- Two of these sweep the chamber of a small oil pump inside a vacuum pump. They slide, opposed, in one slot across the end of a shaft.
- Shaft: 24.96 mm, with a slot 6 mm wide right through it.
- Chamber: 29.1 mm bore, 6 mm deep, centre 2 mm below the shaft's axis.
- A coil spring, 3.2 mm outside, lies along the slot between the blades and pushes both outward. It gives 4.3 N at about 19 mm long.
- Speed 1,440 rpm; oil pressure up to 2.4 bar.
- Oil at 12 to 80 °C, with traces of water.
- The blades must not score the iron bore.
- 4,800 a year.

A blade that rubs on iron at every turn should be the softer of the two, light, and at home in oil. Phenolic laminate is all of that. I mill it from sheet.

The blade is 5.92 mm thick for the 6 mm slot, and 5.92 mm long in a chamber 6 mm deep, which leaves room to swell. It is 11 mm high. At the chamber's deepest point it stands out 4.1 mm and keeps 6.9 mm in the slot. There, 2.4 bar pushes on it with only about 6 N. At the shallow side its root still stays 1.5 mm from the axis, so the two never meet.

The tip is a full radius, because its angle to the bore changes as the shaft turns.

A pocket of 3.5 mm, 6 mm deep, takes the spring's end. Two pockets and the gap between the blades give the spring its 19 mm, and that length changes by less than half a millimetre a turn.

The part in CadQuery (millimetres):

```python
"""Oil blade."""

import cadquery as cq

OIL_DEPTH = 6

height = 11
thickness = 5.92
length = OIL_DEPTH - 0.08
springs = (0,)
pocket_d = 3.5
pocket_depth = 6

r = thickness / 2
part = (
    cq.Workplane("XY")
    .moveTo(0, -r)
    .lineTo(height - r, -r)
    .threePointArc((height, 0), (height - r, r))
    .lineTo(0, r)
    .close()
    .extrude(length / 2, both=True)
)

# Spring pockets
pockets = (
    cq.Workplane("YZ")
    .pushPoints([(0, z) for z in springs])
    .circle(pocket_d / 2)
    .extrude(pocket_depth)
)

result = part.cut(pockets)
```
